A shield panel 1,700 long travels beside a gantry leg, just above the floor rail. Its foot needs stiffening, and the guide and rack beneath need a roof against spatter.

Datum: the rail's centre line (x outboard) and the top of the leg's saddle (z up).
- The shield is a sheet tray at x 205 to 230, with its lower edge at z = -15. Below z = 135 its inner side is open, and only the edges of its 2 mm lips, along the foot and up both ends, reach x = 205.
- A carrying arm, 40 wide, runs lengthwise at x 160 to 200, from z = 12 to 132, and is to be joined to this part.
- To be covered: a guide at x 98 to 132 and a rack at x 11 to 40, both with tops at z = -50. The rack's teeth face inboard. The rail's own top is at z = -100, from x = -160 to 160.
- A fixed stop on the rail, at x 46 to 78, reaches z = -30 and must pass underneath.
- Keep clear of x below -45, where a moving fibre conduit passes.
- The shield weighs about 50 kg. One per machine, 40 a year.

A folded channel, open below, does both jobs: its top is the roof, and its two legs stiffen the panel's foot. It is laser-cut from 2 mm DC01 and bent twice, 235 wide, 214 high and 1,700 long.

The outer leg closes the shield's open foot at x = 205, and the two can be welded along their length at the edge of the shield's bottom lip. The inner leg is at x = -30, beyond the rack and 15 short of the conduit's space. The top's underside is at z = 132. There it rests on the arm, which takes the shield's weight.

The outer leg ends at z = -15, level with the shield. On the inner side that would be too high: the leg stands over the rail's top and would leave 85 mm open, through which low-flying spatter could reach the rack's teeth. So the inner leg is 65 mm longer and ends at z = -80, which leaves 20 mm over the rail. Only spatter that skims the rail can still slip under it. The fixed stop passes between the legs, 74 mm from the inner one. The shorter outer leg is bent first.

The part in CadQuery (millimetres):

```python
"""Long wide sill."""

import cadquery as cq


def about(half, centre=0):
    return centre - half, centre + half


COVER_X = (-130, 410)
COVER_Y = 590
SHEET = 2
SHIELD_X = 230
SHIELD_LOW = -15
SILL_TOP = 134
SILL_LOW = -80  # the inner leg's end, 20 over the rail's top, keeps low spatter off the rack
PANEL = 25
PANELS = {"Long": (1700, about(310), 370), "Short": (795, [0], 370), "Wide": (415, [0], 320), "Narrow": (335, [0], 270)}  # length, windows' places and width
SILLS_X = {"Narrow": COVER_X[0], "Wide": -30}  # the left sill is set back to pass the tilted head's fibre

end = "Wide"
side = "Long"
mirrored = True

outer, inner = SHIELD_X - PANEL, SILLS_X[end]
bend = 2 * SHEET  # outside radius; the inside radius is one thickness
part = (
    cq.Workplane("XZ", origin=(0, -COVER_Y, 0))
    .moveTo(outer, SHIELD_LOW)
    .lineTo(outer, SILL_TOP - bend)
    .tangentArcPoint((outer - bend, SILL_TOP), relative=False)
    .lineTo(inner + bend, SILL_TOP)
    .tangentArcPoint((inner, SILL_TOP - bend), relative=False)
    .lineTo(inner, SILL_LOW)
    .lineTo(inner + SHEET, SILL_LOW)
    .lineTo(inner + SHEET, SILL_TOP - bend)
    .tangentArcPoint((inner + bend, SILL_TOP - SHEET), relative=False)
    .lineTo(outer - bend, SILL_TOP - SHEET)
    .tangentArcPoint((outer - SHEET, SILL_TOP - bend), relative=False)
    .lineTo(outer - SHEET, SHIELD_LOW)
    .close()
    .extrude(PANELS[side][0])
)
if mirrored:
    part = part.mirror("XZ")

result = part
```
